- Joins the end of a push rod to the pin of a swinging roller arm, under a fork. 400 needed a year.
- Datum: the pin's axis, at the middle of the arm.
- Pin 16 diameter. Two lined bushes, 16 x 18 x 25, are pressed in, one at each end.
- The arm's two plates stand 99 mm apart.
- The rod is 28 diameter, square to the pin, and welded on at the middle. It pushes with 22 kN.
- The arm swings through 56° at each lift.
- At the closest point of the swing, the pallet's underside is 20 mm above the axis. The arm's own 20 mm pivot pin lies 36 mm away.
- Indoors; dirt from the pallets falls on it.

It is a cross-tube, so I turn it from S355, which welds well to the rod. A length of 98 leaves half a millimetre beside each arm plate. The outside diameter is 34: it stays at least 3 mm under the pallet and 9 mm off the pivot pin.

A round rod end meets a round tube badly. I mill a flat 35 long, 13 mm from the axis, where the 28 mm rod can stand square with 3.5 mm at each end for the weld. Under the flat 4 mm of wall remains over the bore.

The rod pushes in the middle, and the bushes answer 36.5 mm to each side. That is 11 kN × 36.5 mm on about 2980 mm³ at the flat, or 135 MPa. The bushes see 22 000/(2 × 16 × 25) = 28 MPa.

Welding shrinks the bore, so the 18 mm is reamed afterwards. The bushes are a little larger than their bore, and sharp mouths could shave them as they are pressed in. So each mouth has a lead-in 1 mm long at 20°, which opens it to 18.7 mm and is cut after the reaming. Zinc protects the outside.

CAD program (OpenSCAD, mm):

```openscad
// Rod sleeve. Z is the pin's axis. The origin lies on it at one end of the sleeve, 49 mm from the brief's datum; the flat faces +X.

$fn = 96;

ARM_GAP = 99;
PIN_BUSH = 18;
BUSH_LEAD = 0.73;  // lead-in for the bushes, 20 degrees a side: what it adds to the bore's diameter,
BUSH_LEAD_L = 1;   // and its length
ROD_D = 28;
ROD_SLEEVE_D = 34;
ROD_SLEEVE_FLAT = 13;

// A profile of [diameter, z] revolved about Z.
module turned(profile) {
    rotate_extrude()
        polygon([for (p = profile) [p[0] / 2, p[1]]]);
}

function tube(inside, outside, length, edge = 0.5) = [
    [inside, 0],
    [outside - 2 * edge, 0],
    [outside, edge],
    [outside, length - edge],
    [outside - 2 * edge, length],
    [inside, length]
];

ROD_SLEEVE_L = ARM_GAP - 1;
ROD_SLEEVE = concat(
    tube(PIN_BUSH + BUSH_LEAD, ROD_SLEEVE_D, ROD_SLEEVE_L),
    [[PIN_BUSH, ROD_SLEEVE_L - BUSH_LEAD_L], [PIN_BUSH, BUSH_LEAD_L]]
);

difference() {
    turned(ROD_SLEEVE);
    translate([ROD_SLEEVE_FLAT, -ROD_SLEEVE_D / 2, (ROD_SLEEVE_L - (ROD_D + 7)) / 2])
        cube([10, ROD_SLEEVE_D, ROD_D + 7]);
}
```
